Design the shaft of a 12 V brushed motor that drives a gearbox at 4,900 rpm. The makers need 50,000 a year.

Everything on it has a set place, measured from the pinion's outer face:

| Neighbour | From - to, mm | Bore, mm |
|---|---|---|
| Pinion, pressed on | 0 - 4 | 2.985 |
| Ball bearing, pressed on | 10.8 - 13.8 | 3.00 |
| Armature core, bonded | 25.6 - 63.6 | 3.03 |
| Commutator, pressed on | 70.1 - 81.1 | 2.985 |
| Bronze bush, running | 89.5 - 93.5 | 3.04 |

- Behind the bush is a blind pocket 0.7 mm deep.
- The pinion has a pitch diameter of 6.5 mm and 20° teeth.
- Torque is 0.055 N m at full load. A jam may bring about 0.31 N m for a moment, an estimate.
- The housing keeps out spray but not damp air, at -20 to 60 °C. The bush gets no service.

All five bores lie within 0.06 mm of each other, so one plain diameter serves them all. At 3.004 mm the shaft presses into pinion and commutator by 0.019 mm and into the bearing by 0.004 mm. It leaves 0.026 mm for glue in the core and 0.036 mm of running play in the bush. With no steps, it can be cut from drawn wire, hardened, and ground centreless from end to end, which suits 50,000 a year.

The jam sets the strength. 0.31 N m at the pinion gives a tooth force of 310 / (3.25 x cos 20°) = 102 N. It acts 10.3 mm from the middle of the bearing, so the bending stress is 32 x 102 x 10.3 / (π x 3³) = 396 MPa. Soft steel could stay bent; hardened 420 does not. Hardness also resists wear in the bush, and a stainless grade needs no plating that would upset the fits.

The shaft is 93.5 mm long and ends flush with pinion and bush. Both ends have a 0.2 mm chamfer, to start the pressed parts straight.

CAD program (FreeCAD, mm):

```python
"""Motor shaft."""

import FreeCAD as App
import Part
from FreeCAD import Vector

SHAFT_D = 3.004
SHAFT_L = 93.5

shaft = Part.makeCylinder(SHAFT_D / 2, SHAFT_L)
ends = [e for e in shaft.Edges if isinstance(e.Curve, Part.Circle)]
shaft = shaft.makeChamfer(0.2, ends)

result = shaft
Part.show(result)
```
